A drone's nose hatch is lowered, slid 7 mm aft until its two pins enter a frame, and held in front by two hand knobs. This piece, at the right knob, must lead the hatch's front edge down onto the fixed shell. The datum is the knob's axis at the skin.

- It is bonded to the hatch. The seam to the shell lies about 20 mm ahead of the datum.
- The skin is 6 mm higher at 11 mm behind, 10 mm lower at 18 mm ahead, and 29 mm lower at 46 mm ahead. It also curves down toward the side.
- The knob's collar is 10 mm thick and must pass freely. The knob itself is 19 mm across, and its underside is 20 mm above the skin.
- Rain and wind at 33 m/s.
- 60 are needed a year.

The underside has to follow a surface that curves both ways, so printing in PA12 suits it: the curve costs nothing extra.

The plate is 18 mm wide and runs from 11 mm behind the knob's axis to 46 mm ahead. About 20 mm of it lies on the hatch ahead of the axis, and is glued there between the hole and the seam. The remaining 26 mm reaches past the seam as a lip. While the hatch is lowered, 7 mm ahead of its place, the lip hangs 4 to 6 mm above the sloping shell, and the slide aft closes this. So it does not guide the hatch on the way down: only at the end, as the knobs draw the front edge down, does the slope keep it from sitting too far aft or to the left. The underside stands 0.15 mm off the skin: a glue line on the hatch and a small running gap over the shell. A print strays by about 0.3 mm, and the skins by at least as much, so a plate glued on with the hatch off the aircraft could foul the shell by 0.45 mm or more and hold the hatch up. A wider gap would let the hatch sit further out of place before the lip touches. So the plate is bonded with the hatch latched shut and 0.15 mm of tape on the shell under the lip: a thick epoxy paste takes up the difference, and the tape, peeled off afterwards, leaves the gap. The paste is spread to 3 mm short of the seam and of the hole, so that it locks neither the hatch nor the knob. The 19 mm knob does not pass the plate's hole, so the plate is laid in wet glue on the closed hatch first; then the knob is screwed in through it, and the plate pressed down until the glue sets. A spare hatch gets its plate the same way, on the aircraft that it is for.

Along its middle it is 10 mm thick near the seam, where the lip begins, and thins to 7 mm in front and 5 mm behind. Its top is level across while the skin falls toward the side, so the inboard edge is 2 to 4 mm thinner, and under 3 mm at both ends. At the axis that leaves over 10 mm under the knob for fingers. A 13 mm hole clears the collar by 1.5 mm all round.

The part in build123d (millimetres):

```python
"""Right latch plate, in the aircraft's coordinates: x points left, y aft, z up.
The knob's axis is at x = -75, y = -672, and meets the skin at z = 602."""

import math
from bisect import bisect
from functools import cache
from build123d import *

BOND = 0.15  # glue line on the hatch, and gap over the shell: the plate is bonded on the closed hatch, over tape of this thickness
LEAN = 0.02  # draft of a skin at its parting
X = Vector(1, 0, 0)
Z = Vector(0, 0, 1)
HULL = (
    (-790, 84, 374, 542, 82, 82, 2, 2),
    (-750, 108, 348, 567, 104, 108, 2.3, 2.2),
    (-700, 132, 321, 597, 122, 132, 2.8, 2.5),
    (-600, 164, 276, 639, 132, 146, 3.1, 2.9),
    (-450, 193, 222, 683, 118, 108, 3.3, 3.2),
    (-320, 202, 194, 708, 76, 50, 3.6, 3.5),
    (-250, 202, 188, 715, 77, 42, 3.8, 3.5),
    (-80, 202, 188, 724, 86, 42, 4, 3.5),
    (120, 202, 188, 724, 86, 42, 4, 3.5),
    (350, 202, 188, 712, 74, 42, 3.8, 3.5),
    (420, 202, 196, 704, 74, 52, 3.6, 3.5),
    (540, 187, 240, 678, 105, 100, 3.4, 3.2),
    (660, 143, 318, 635, 112, 115, 2.9, 2.7),
    (760, 86, 404, 584, 86, 86, 2.3, 2.3),
)
HULL_X = 202
HATCH_Z = 590
LATCH_X = 75
LATCH_Y = -672
LATCH_HOLE = 13


def rod(at, along, d, length, mode=Mode.ADD):
    add(Solid.make_cylinder(d / 2, length, Plane(Vector(at), z_dir=along)), mode=mode)


def bore(at, along, d, depth):
    rod(at, along, d, depth, Mode.SUBTRACT)


def between(rows, y):
    """The row at y, on curves that pass through the given rows and never overshoot them."""
    rates = [[(v - u) / (b[0] - a[0]) for u, v in zip(a[1:], b[1:])] for a, b in zip(rows, rows[1:])]
    slopes = [rates[0], *([2 * p * q / (p + q) if p * q > 0 else 0 for p, q in zip(a, b)] for a, b in zip(rates, rates[1:])), rates[-1]]
    k = min(max(bisect([r[0] for r in rows], y) - 1, 0), len(rows) - 2)
    h = rows[k + 1][0] - rows[k][0]
    t = (y - rows[k][0]) / h
    return [(1 + 2 * t) * (1 - t) ** 2 * a + t * (1 - t) ** 2 * h * p + t * t * (3 - 2 * t) * b + t * t * (t - 1) * h * q for a, b, p, q in zip(rows[k][1:], rows[k + 1][1:], slopes[k], slopes[k + 1])]


@cache
def row_at(rows, y):
    """A body's row at y, with the height of its flat side in place of the lower shoulder."""
    return between([(*r[:5], r[3] - r[2] - r[4] - r[5], *r[6:]) for r in rows], y)


def shoulder_point(rows, y, up, t):
    """A point of the upper (1) or lower (-1) shoulder, from the centre line (t = 0) to the flat side (t = 1)."""
    w, belly, crown, upper, side, full_upper, full_lower = row_at(rows, y)
    tip, h, n = (crown, upper, full_upper) if up > 0 else (belly, crown - belly - upper - side, full_lower)
    s, c = math.sin(t * math.pi / 2), abs(math.cos(t * math.pi / 2))
    r = (s**n + c**n) ** (-1 / n)
    return Vector(w * r * s, y, tip - up * (h - (h - LEAN * w * r * s) * r * c))


def shoulder_inside(rows, y, up, t, wall):
    """The same point, a wall's thickness under the surface."""
    run = shoulder_point(rows, y, up, min(t + 0.001, 1)) - shoulder_point(rows, y, up, max(t - 0.001, 0))
    normal = Z * up if t == 0 else X if t == 1 else Vector(-run.Z, 0, run.X).normalized() * up
    flare = (shoulder_point(rows, y + 0.5, up, t) - shoulder_point(rows, y - 0.5, up, t)).dot(normal)
    return shoulder_point(rows, y, up, t) - normal * wall * math.hypot(1, flare)


@cache
def half_outline(rows, y, wall, side, lean, steps=10):
    """Upper shoulder, flat side and lower shoulder at y. lean: the draft of a hatch's sides."""
    shoulders = []
    for up in (1, -1):
        points = [Vector(side * p.X * (1 - lean * (p.Z - HATCH_Z) / HULL_X), p.Y, p.Z) for p in (shoulder_inside(rows, y, up, k / steps, wall) for k in range(steps + 1))]
        ways = [Vector(side, 0, -up * LEAN) * (points[1] - points[0]).length * up, Vector(side * lean, 0, -1) * (points[-1] - points[-2]).length]
        shoulders.append(Edge.make_spline(points[::up], ways[::up], parameters=list(range(steps + 1)), scale=False))
    return shoulders[0], Edge.make_line(shoulders[0] @ 1, shoulders[1] @ 0), shoulders[1]


def stations(rows):
    return [a[0] + (b[0] - a[0]) * k / 3 for a, b in zip(rows, rows[1:]) for k in range(3)] + [rows[-1][0]]


@cache
def body(rows, wall=0, lean=0):
    """The solid through the rows, less a wall all round."""
    return Solid.make_loft([Wire([*half_outline(rows, y, wall, 1, lean), *half_outline(rows, y, wall, -1, lean)[::-1]]) for y in stations(rows)])


def hull_top(x, y):
    """The height of the fuselage's skin over (x, y)."""
    w, _, crown, h, _, n, _ = row_at(HULL, y)
    return crown - h + (h - LEAN * abs(x)) * (1 - min(abs(x) / w, 1) ** n) ** (1 / n)


side = -1

with BuildPart() as part:
    with BuildSketch(Plane.YZ.offset(side * LATCH_X)):
        ys = (LATCH_Y - 46, LATCH_Y - 18, LATCH_Y + 11)
        Polygon(*[(y, hull_top(LATCH_X, y) - 8) for y in ys], *[(y, hull_top(LATCH_X, y) + h) for y, h in zip(ys[::-1], (5, 10, 7))], align=None)
    extrude(amount=9, both=True)
    add(body(HULL, -BOND, LEAN), mode=Mode.SUBTRACT)
    bore((side * LATCH_X, LATCH_Y, HATCH_Z), Z, LATCH_HOLE, 40)

result = part.part
```
